Refrigerant leaves a chiller's condenser as liquid and goes to a filter drier through this pipe.

Datum: centre of the condenser tube's open end; x outwards, the way it faces; y towards the cabinet's rear; mm.
- Condenser tube: bore 8.12; the joint may be 8 deep.
- Drier: mouth at x 10, y 161, same height, facing the condenser; socket 8.04 × 8 deep.
- Sheet flanges on the coil reach out to x 12, between y 17 and 19.
- Cabinet frame: inside face at x 29, forward of y −11. Side louvres reach in to x 39.
- R134a at up to 20.7 bar. Both joints are brazed.
- Neither end moves in service.
- 1,500 a year.

Tube of 7.94 × 0.7 mm copper fits the drier's socket and also slides straight into the condenser tube's 8.12 mm bore, so no coupling is needed. At 20.7 bar its hoop stress is 2.07 × 7.94 / 1.4 = 11.7 MPa, low even for copper softened by brazing.

The drier's axis is at x 10, but the coil's flanges reach x 12, so a pipe running straight back on that axis would hit them. I take it further out first, turn it back through about 100°, and let it slope in to the drier's axis with a second bend of about 10°. It passes the flange edges with some 7 mm to spare.

Both bends are at 15.9 mm, two diameters, and the whole pipe lies in one plane. They turn opposite ways, so the CNC bender rolls the tube half a turn between them. The last leg is about 72 mm straight, which makes it easy to line up with the socket.

The model, in FreeCAD:

```python
"""Liquid line.

Drawn in the cabinet's coordinates: the centre of the condenser tube's open end
is at (160, 515.5, 96); x points outwards, y towards the cabinet's front, z up.
"""

import math

import FreeCAD as App
import Part
from FreeCAD import Vector

DEPTH = 563
FRAME = 1.5
TUBE_PITCH = 28
LEVELS = 10
COIL_Z = 222
COIL_DEPTH = 64
COIL_END = 160
COIL_Y = DEPTH - FRAME - COIL_DEPTH / 2
LEVEL_Z = [COIL_Z + (LEVELS - 1) * TUBE_PITCH / 2 - k * TUBE_PITCH for k in range(LEVELS)]
ROW_Y = (COIL_Y - TUBE_PITCH / 2, COIL_Y + TUBE_PITCH / 2)
LINE = (7.94, 0.7)
SOCKET = 8
LINE_X = 186
DRIER_L = 85
DRIER_X = 170
DRIER_Y = 312
DRIER_Z = LEVEL_Z[-1]
LIQUID_RUN = [
    Vector(COIL_END - SOCKET, ROW_Y[0], DRIER_Z),
    Vector(LINE_X, ROW_Y[0], DRIER_Z),
    Vector(DRIER_X, 420, DRIER_Z),
    Vector(DRIER_X, DRIER_Y + DRIER_L / 2 - SOCKET, DRIER_Z),
]
points = LIQUID_RUN
size = LINE
radius = 2 * LINE[0]

d, wall = size

# Centre line with an arc at each bend
edges = []
start = points[0]
for before, corner, after in zip(points, points[1:], points[2:]):
    u = (before - corner).normalize()
    v = (after - corner).normalize()
    half = u.getAngle(v) / 2
    bend_start = corner + u * (radius / math.tan(half))
    bend_end = corner + v * (radius / math.tan(half))
    bend_mid = corner + (u + v).normalize() * (radius / math.sin(half) - radius)
    edges.append(Part.LineSegment(start, bend_start).toShape())
    edges.append(Part.Arc(bend_start, bend_mid, bend_end).toShape())
    start = bend_end
edges.append(Part.LineSegment(start, points[-1]).toShape())
path = Part.Wire(edges)


def sweep_circle(r):
    profile = Part.Wire([Part.makeCircle(r, points[0], points[1] - points[0])])
    return path.makePipeShell([profile], True, False)


pipe = sweep_circle(d / 2).cut(sweep_circle(d / 2 - wall))

result = pipe
Part.show(result)
```
